Close the cleaning end of a suction passage. The neighbour is an aluminium block with a 50 mm square end face. Datum: the centre of that face, which is also the axis of its 25 mm bore.

The face has a groove with a 2 mm O-ring in it, 28 mm inside and 33 mm outside, standing 0.5 mm proud. Four M3 threads, 6.5 mm deep, lie on a 42 mm circle, straight above, below, left and right of the centre. Don't go past the block's sides.

Inside is up to 80 kPa of vacuum, outside the room. It has to seal at once after being taken off for brushing, many times over. Clean room, alcohol wipes, 40 a year.

The block already holds the O-ring, so this can be a plain flat disc. What it must bring is a smooth, flat sealing surface. Cold-rolled 304 sheet has that as bought, so the disc is only laser cut, deburred and passivated, with no machining on the seal side.

It is 50 mm across, level with the block's sides, with four 3.4 mm holes that leave 2.3 mm to the rim.

The vacuum presses it on with about 68 N (0.08 MPa on a 33 mm circle). In 2.28 mm sheet that bends it to roughly 5 MPa, so it stays flat over the ring. M3 × 8 screws with washers then reach about 4.5 mm into the aluminium, 1.5 diameters, and stop short of the bottom. Both faces are alike, so it can't be fitted the wrong way round.

CAD program (CadQuery, mm):

```python
"""End cover."""

import cadquery as cq

CLEAR = {3: 3.4, 4: 4.5, 5: 5.5, 6: 6.6}
COVER_D = 50
COVER_T = 2.28
COVER_CIRCLE = 42

result = (
    cq.Workplane("XY")
    .circle(COVER_D / 2)
    .extrude(COVER_T)
    .faces(">Z")
    .workplane(origin=(0, 0, 0))
    .polarArray(COVER_CIRCLE / 2, 0, 360, 4)
    .hole(CLEAR[3])
)
```
